The stator of this servo motor is a stack of 0.5 mm sheets, and you have the outermost four at each end: eight a motor, 160,000 a year. They carry flux like the rest, and also locate a moulded insulator on each end.

Measured from the axis, the ordinary sheets have a 42 mm bore and twelve teeth 5.8 mm wide. The backs of the tooth tips lie at 22.3 mm along the tooth, slot bottoms at radius 33.9, slot corners have a radius of 0.7 and the mouths are 2.8 mm wide. The insulator's skirts line each slot, flush with those walls. They are 0.8 mm thick and reach 1.9 mm into the stack.

The frame's bore is 76 mm and must grip the sheets with 0.1 mm of interference. A 3 mm pin stands inward from it to radius 36.8, behind a tooth.

The skirts have to sit inside the iron, or they would narrow the slot for the wire. So every slot wall moves outward by 0.85 mm: 0.8 for the skirt and 0.05 for clearance. Four sheets make a pocket 2 mm deep for a 1.9 mm skirt.

The sheet is stamped from 0.5 mm M400-50A like its neighbours, with larger slot punches. Bore and mouth stay the same, and the outside is 76.1 mm for the grip.

The price is iron. Each tooth shrinks from 5.8 to 4.1 mm, but only in 8 of 96 sheets, so the stack loses 8 / 96 × 29 % = 2.4 % of its tooth section.

Three notches, 3.3 mm wide, reach in to radius 36.7 behind teeth. One clears the pin by 0.1 mm at its end, and all three line the sheets up.

The model, in build123d:

```python
"""End lamination."""

from math import cos, radians, sqrt, tan
from build123d import *

STATOR_BORE = 76
TEETH = 12
TOOTH_PITCH = 360 / TEETH
SHEET_T = 0.5
SHRINK_FIT = 0.1  # a hot frame takes most of it back, so the seat is bonded as well, and a pin backs it up
AIR_BORE = 42
TOOTH_W = 5.8
TIP_X = 22.3  # back of the tooth tip
YOKE_R = 33.9
SLOT_MOUTH = 2.8
SLOT_R = 0.7
PIN = (3, 4)
PIN_R = 36.8  # its inner end
NOTCH_W = PIN[0] + 0.3
NOTCH_ROOT = PIN_R - 0.1
NOTCH_CORNER_R = 0.3
NOTCHES = 3  # behind teeth; they line the sheets up, and one slides over the pin
SKIRT_T = 0.8
END_SLOT_WIDER = SKIRT_T + 0.05


def slope(angle):
    return tan(radians(angle))


def in_slot(x, y):
    """A point that is measured along and across a tooth, seen from the slot beside it, which lies along +x."""
    return tuple(Vector(x, y).rotate(Axis.Z, -TOOTH_PITCH / 2))[:2]


def beside_lane(x, lane):
    """How far from a tooth's middle, at x along it, a lane of this width in the middle of the slot begins."""
    return x * slope(TOOTH_PITCH / 2) - lane / 2 / cos(radians(TOOTH_PITCH / 2))


def slot_room(wider=0.0):
    """The slot that lies along +x, without its mouth; wider moves all its sides outward."""
    x, y, r = TIP_X - wider, TOOTH_W / 2 - wider, YOKE_R + wider
    lower = [in_slot(x, y), in_slot(sqrt(r * r - y * y), y)]
    upper = [(a, -b) for a, b in lower]
    with BuildSketch() as room:
        with BuildLine():
            Polyline(*lower[::-1], in_slot(x, beside_lane(x, 0)), *upper)
            ThreePointArc(upper[1], (r, 0), lower[1])
        make_face()
        fillet([v for v in room.vertices() if abs(v.Y) > 1], SLOT_R + wider)
    return room.sketch


def slot_mouth(width):
    with BuildSketch() as mouth:
        with Locations((TIP_X, 0)):
            Rectangle(5, width)
    return mouth.sketch


wider = END_SLOT_WIDER

with BuildPart() as sheet:
    with BuildSketch():
        Circle((STATOR_BORE + SHRINK_FIT) / 2)
        Circle(AIR_BORE / 2, mode=Mode.SUBTRACT)
        with PolarLocations(0, TEETH, TOOTH_PITCH / 2):
            add(slot_room(wider), mode=Mode.SUBTRACT)
            add(slot_mouth(SLOT_MOUTH), mode=Mode.SUBTRACT)
        with PolarLocations(NOTCH_ROOT, NOTCHES):
            RectangleRounded(PIN[1], NOTCH_W, NOTCH_CORNER_R, align=(Align.MIN, Align.CENTER), mode=Mode.SUBTRACT)
    extrude(amount=SHEET_T)

result = sheet.part
```
